A driverless truck charges through a contact block on its flank. This part holds the block off the steel side plate and covers the wiring. Positions count from the block's middle, as (toward the forks, up).

The block is 165 x 94, and stands 17 high with its contacts. Four M6 screws at (±68, ±35) go through it and your part into the side plate. Its cables pass through a 50 hole in the plate at (-38, 0). Two infrared sensors, 25.8 x 15.8 at the face with a 32 x 22 flange behind, look out at (-48, 123) and (40, 123) and reach 12 inward.

Room on the plate: -122 to 98 along, -73 to 253 up. The contacts must stay within the bumper, 58 from the plate. The plate can be tapped or carry small welded lugs.

The dock pushes on the contacts at every charge, with 100 A at 24 V. The material must not feed a fire. One a truck, 400 a year.

A box with bosses and windows is one shot in a mould, while a formed sheet would need its bosses glued in. Flame-retardant ABS V0 suits a housing around 100 A.

The box is 165 x 215 and 31 deep, with 3 mm walls. Contacts included, that comes to 48, 10 inside the bumper. It is open toward the plate, and its sides have 1.5 degrees of draft so that it leaves the tool.

The dock's push must not bend the face. Four hollow bosses, 12 across, run from the face to the plate around the M6 screws and carry it straight through. A 44 hole lets the cables pass, and two 26 x 16 windows take the sensors.

A flat tab on top, in the plane of the open rim, has two screw holes. Its root is rounded to 1.5 against cracking. Two more holes in the front flank take screws into lugs. They lie across the tool's draw, so they are drilled afterwards.

The model, in build123d:

```python
"""Charge housing.

x runs toward the forks, y up from the floor, z out from the side plate's face. The contact block's middle lies at (-18, 309).
The front flank is the one away from the forks.
"""

import math
from build123d import *

CHARGE_Y, CHARGE_W, CHARGE_FOOT, CHARGE_TOP, CHARGE_DEEP, CHARGE_TAB, CHARGE_T = -18, 165, 255, 470, 31, 520, 3
BRUSH_Z, BRUSH_BOLTS, DOCK_EYES, CHARGE_TAB_SCREWS, CHARGE_WAY = 309, (136, 70), [(-66, 432), (22, 432)], [(-78, 500), (0, 500)], (-56, 309)
FLANK_SCREW_Z = (315, 402)
FLANK_SCREW_OUT = 15
DRAFT = 1.5
CLEAR = {3: 3.4, 4: 4.5, 5: 5.5, 6: 6.6, 8: 9, 10: 11, 12: 13.5, 16: 17.5}
UP = (0, 0, 1)
LEFT = (-1, 0, 0)
CUT = Mode.SUBTRACT


def aim(at, way, x=None):
    """A place whose z axis points along way."""
    return Location(Plane(at, x or ((0, 1, 0) if abs(way[0]) > 0.99 else Vector(1, 0, 0) - Vector(way) * way[0]), way))


def grid(centre, pitch):
    """The corners of a bolt pattern."""
    return sorted({(centre[0] + i * pitch[0] / 2, centre[1] + j * pitch[1] / 2) for i in (-1, 1) for j in (-1, 1)})


def block(x, y, z, r=0, mode=Mode.ADD):
    """A box between the given limits in the open part; r rounds its upright edges."""
    box = Solid.make_box(x[1] - x[0], y[1] - y[0], z[1] - z[0], Plane((x[0], y[0], z[0])))
    add(box.fillet(r, box.edges().filter_by(Axis.Z)) if r else box, mode=mode)


def rod(d, at, way, length, mode=Mode.ADD):
    add(Solid.make_cylinder(d / 2, length, Plane(at, z_dir=way)), mode=mode)


def posts(d, points, z, mode=Mode.ADD):
    """Upright round bosses, or bores, from z[0] to z[1]."""
    add([Solid.make_cylinder(d / 2, z[1] - z[0], Plane((*p, z[0]))) for p in points], mode=mode)


BRUSH_SCREWS = grid((CHARGE_Y, BRUSH_Z), BRUSH_BOLTS)


def boss(at, radius, z, mode=Mode.ADD, draft=DRAFT):
    """A moulded boss, or its bore: this radius at z[0], narrowing toward z[1]."""
    rise = z[1] - z[0]
    add(Solid.make_cone(radius, radius - abs(rise) * math.tan(math.radians(draft)), abs(rise), Plane((*at, z[0]), z_dir=(0, 0, rise))), mode=mode)


def charge_shape(less=0):
    """The housing's outside, or with less = its wall the inside."""
    with BuildPart() as shape:
        with BuildSketch():
            with Locations((CHARGE_Y, (CHARGE_FOOT + CHARGE_TOP) / 2)):
                RectangleRounded(CHARGE_W - 2 * less, CHARGE_TOP - CHARGE_FOOT - 2 * less, 6 - less)
        extrude(amount=CHARGE_DEEP - less, taper=DRAFT)
        fillet(shape.edges().group_by(Axis.Z)[-1], 4.5 - less)
        if not less:
            block((CHARGE_Y - CHARGE_W / 2 + 6, CHARGE_Y + 40), (CHARGE_TOP - 1, CHARGE_TAB), (0, CHARGE_T))
            fillet(shape.edges().filter_by(Axis.X).sort_by_distance((CHARGE_Y, CHARGE_TOP, CHARGE_T))[0], CHARGE_T / 2)  # the tab's root
    return shape.part


def charge_moulding():
    with BuildPart() as housing:
        add(charge_shape())
        add(charge_shape(CHARGE_T), mode=CUT)
        for at in BRUSH_SCREWS:
            boss(at, 6, (CHARGE_DEEP - 2, 0), draft=0.7)
            boss(at, 3.7, (0, CHARGE_DEEP), CUT, 0.7)
        posts(CLEAR[5], CHARGE_TAB_SCREWS, (0, CHARGE_T), CUT)
        posts(44, [CHARGE_WAY], (0, CHARGE_DEEP), CUT)
        for u, v in DOCK_EYES:
            block((u - 13, u + 13), (v - 8, v + 8), (CHARGE_DEEP - CHARGE_T, CHARGE_DEEP), 2, CUT)
    return housing.part


def on_flank(z):
    """A screw's seat on the housing's front flank, which leans by the draft; its x axis points to the housing's face."""
    return aim((CHARGE_Y - CHARGE_W / 2, z, 0), LEFT, UP) * Rotation(0, DRAFT, 0) * Location((FLANK_SCREW_OUT, 0, 0))


with BuildPart() as housing:
    add(charge_moulding())
    for seat in map(on_flank, FLANK_SCREW_Z):
        rod(CLEAR[4], seat.position, -seat.z_axis.direction, CHARGE_T + 0.5, CUT)

result = housing.part
```
